- Carries the swivel brake of a robot's tow arm, and a circuit board above the brake.
- Datum: swivel axis; x across the arm, y along it; z = 0 on the top edges of two aluminium side plates.
- The side plates are 8 mm thick, centred at x = ±66, with M4 threads at y = ±38.
- Brake: 96 mm across, 1.6 kg, held by three M5 screws on a 42 mm radius at 30°, 150° and 270°. It reacts 32 N m about the axis.
- Board: four spacers with M3 studs 6 mm long, at x = ±46, y = ±41.
- A fixed post, 25 mm across, rises through the middle and must not be touched.
- Room: 83 mm each way in x, 56 mm in y.
- 300 a year, indoors.

Everything here bolts to one level: two side plates below, brake and board above. A flat plate across the gap is enough, and 6061 plate cut by laser needs only drilling and tapping afterwards.

I take 6 mm. The 32 N m of braking puts 32 / (3 × 0.042) = 254 N on each brake screw, and M5 has more than a diameter of thread in that thickness. The M3 studs of the spacers fill it exactly. Toward the side plates the torque spreads over four M4 screws, 76 mm from the axis, at about 105 N each.

The plate is 148 × 104 mm, so it covers both side plates and stays inside the free room. A 32 mm hole leaves 3.5 mm round the post. The spacers' holes lie 62 mm from the axis, outside the brake's 48 mm radius, so the board stands on its own feet and the brake can be changed after the board is lifted off.

The part in CadQuery (millimetres):

```python
"""Brake bridge. Here z counts from the ground under the robot, so the brief's z = 0 lies at BRIDGE_Z."""

from math import cos, radians, sin
import cadquery as cq

SIDES = (1, -1)
CLEAR = {3: 3.4, 4: 4.5, 5: 5.5, 6: 6.6, 8: 9.0}


def both(points):
    """The points and their mirror images across x = 0."""
    return [(s * p[0], *p[1:]) for s in SIDES for p in points]


def polar(radius, angle, centre=(0, 0)):
    return centre[0] + radius * cos(radians(angle)), centre[1] + radius * sin(radians(angle))


def grid(centre, dx, dy):
    return [(centre[0] + i * dx / 2, centre[1] + j * dy / 2) for i in SIDES for j in SIDES]


BRIDGE_Z = 306
BRIDGE_T = 6
BRIDGE_HALF = 52
BRAKE_BOLTS = [polar(42, 30 + 120 * k) for k in range(3)]
ARM_BOARD_BOLTS = grid((0, 0), 92, 82)
BEAM_HALF = 70
BEAM_SIDE_T = 8
BEAM_SIDE_X = BEAM_HALF - BEAM_SIDE_T / 2
BRIDGE_YS = (-38, 38)

result = (
    cq.Workplane("XY", origin=(0, 0, BRIDGE_Z))
    .rect(2 * BEAM_HALF + 8, 2 * BRIDGE_HALF)
    .extrude(BRIDGE_T)
    .edges("|Z")
    .fillet(4)
    .faces(">Z")
    .workplane(origin=(0, 0, 0))
    .hole(2 * 16)
    .pushPoints(both([(BEAM_SIDE_X, y) for y in BRIDGE_YS]))
    .hole(CLEAR[4])
    .pushPoints(BRAKE_BOLTS)
    .hole(5)
    .pushPoints(ARM_BOARD_BOLTS)
    .hole(3)
)
```
